Wanted: a pinion for the first compound gear of a hobby servo, 100,000 a year. It spins at up to 2,830 rpm in grease on a fixed, hardened pin of 2.00 mm.

Heights are from the bush face below it. A brass wheel, 1 mm thick, is pressed on from 0 to 1 mm; its hole will be broached to suit. From 1.5 to 3.3 mm the pinion drives a steel wheel with 49 teeth, module 0.3, 20°, shift −0.4, at 9.0 mm centres. The force there is 33 N at stall. The next gear on the same pin rests on this pinion and has to sit at 3.8 mm.

At 9.0 mm centres the mating wheel leaves 11 teeth for the pinion. A shift of +0.4 thickens them at the root. That also helps the bore: the root diameter is 2.79 mm, so about 0.37 mm of steel remains round a 2.05 mm hole.

So thin a wall has to be hard outside and tough inside. I choose 16MnCr5, turned, reamed and hobbed, then case hardened to only 0.12 mm. The bore hardens too, which suits a surface that spins on a pin. It is not cut again afterwards. The 0.05 mm over the pin allows for the closing caused by the quench and the press.

The length is 3.8 mm, since the pinion is also the spacer for the gear above. Over the first millimetre its teeth are cut down from 4.14 to 3.5 mm across. That stub keys into the brass wheel, and the step locates it.

The model, in FreeCAD:

```python
"""First pinion."""

import FreeCAD as App
import Part
from FreeCAD import Vector
from math import acos, cos, degrees, pi, radians, sin, tan

CHAMFER = 0.2
BREAK = 0.1
PRESSURE_ANGLE = 20


class Gear:
    """An involute spur gear: shift in modules, backlash in mm."""

    def __init__(self, module, teeth, shift, backlash=0):
        self.module = module
        self.teeth = teeth
        self.shift = shift
        self.backlash = backlash

    @property
    def tip_d(self):
        return self.module * (self.teeth + 2 + 2 * self.shift)

    @property
    def root_d(self):
        return self.module * (self.teeth - 2.5 + 2 * self.shift)

    def half_tooth(self, radius):
        """Half the angle that a tooth takes up at this radius."""
        alpha, pitch_d = radians(PRESSURE_ANGLE), self.module * self.teeth
        there = acos(min(pitch_d * cos(alpha) / 2 / radius, 1))
        thickness = self.module * (pi / 2 + 2 * self.shift * tan(alpha)) - self.backlash
        return degrees(thickness / pitch_d + tan(alpha) - alpha - tan(there) + there)


ROOT_ROUND = 0.35  # height of the round root, in modules
OVERCUT = 0.02  # the tooth spaces run out this far past a turned blank
SHIFT = 0.4  # keeps the small pinions free of undercut; the wheels carry the backlash
PINION_1 = Gear(0.3, 11, SHIFT)
DECK_Z = 24.2
WHEEL_1_T = 1
WHEEL_2_T = 1.8
GEAR_PLAY = 0.2
GEAR_GAP = GEAR_PLAY + 0.3
WHEEL_1_Z = DECK_Z + 0.3
WHEEL_2_Z = WHEEL_1_Z + WHEEL_1_T + GEAR_GAP
PINION_3_Z = WHEEL_2_Z + WHEEL_2_T + GEAR_GAP
PINION_1_L = PINION_3_Z - WHEEL_1_Z
STUB_1_D = 3.5
FIRST_BORE = 2.05  # reamed with an allowance: hardening and the press into its wheel each close it by up to 0.01


def polar(radius, angle):
    return Vector(radius * cos(radians(angle)), radius * sin(radians(angle)), 0)


def spline(points):
    curve = Part.BSplineCurve()
    curve.interpolate(points)
    return curve.toShape()


def toothed(gear, tip_d=None):
    """Outline of a gear with rounded roots and a tooth on +x."""
    tip, root, pitch = (tip_d or gear.tip_d) / 2, gear.root_d / 2, 360 / gear.teeth
    start = max(root + ROOT_ROUND * gear.module, gear.module * gear.teeth * cos(radians(PRESSURE_ANGLE)) / 2)
    radii = [start + (tip - start) * (k / 4) ** 1.5 for k in range(5)]
    rising, falling = ([polar(r, side * gear.half_tooth(r)) for r in radii] for side in (-1, 1))
    tooth = [
        spline(rising),
        Part.Arc(rising[-1], Vector(tip, 0, 0), falling[-1]).toShape(),
        spline(falling[::-1]),
        Part.Arc(falling[0], polar(root, pitch / 2), polar(start, pitch - gear.half_tooth(start))).toShape(),
    ]
    edges = [edge.rotated(Vector(), Vector(0, 0, 1), k * pitch) for k in range(gear.teeth) for edge in tooth]
    return Part.Face(Part.Wire(edges))


def pinion_profile(gear, length, stub_d, stub_l):
    """Corners (radius, z) of a turned pinion, from the end of its stub."""
    tip = gear.tip_d / 2
    return [(stub_d / 2 - CHAMFER, 0), (stub_d / 2, CHAMFER), (stub_d / 2, stub_l), (tip, stub_l), (tip, length)]


gear = PINION_1
length = PINION_1_L
bore = FIRST_BORE
stub_d = STUB_1_D
stub_l = WHEEL_1_T

corners = [
    (bore / 2 + BREAK, 0),
    *pinion_profile(gear, length, stub_d, stub_l),
    (bore / 2 + BREAK, length),
    (bore / 2, length - BREAK),
    (bore / 2, BREAK),
]
points = [Vector(r, 0, z) for r, z in corners]
profile = Part.Face(Part.makePolygon(points + points[:1]))
# start the turn in a tooth space, so that the seam splits no tooth
profile = profile.rotated(Vector(), Vector(0, 0, 1), 180 / gear.teeth)
blank = profile.revolve(Vector(), Vector(0, 0, 1), 360)
teeth = toothed(gear, gear.tip_d + OVERCUT).extrude(Vector(0, 0, length))

result = blank.common(teeth)
Part.show(result)
```
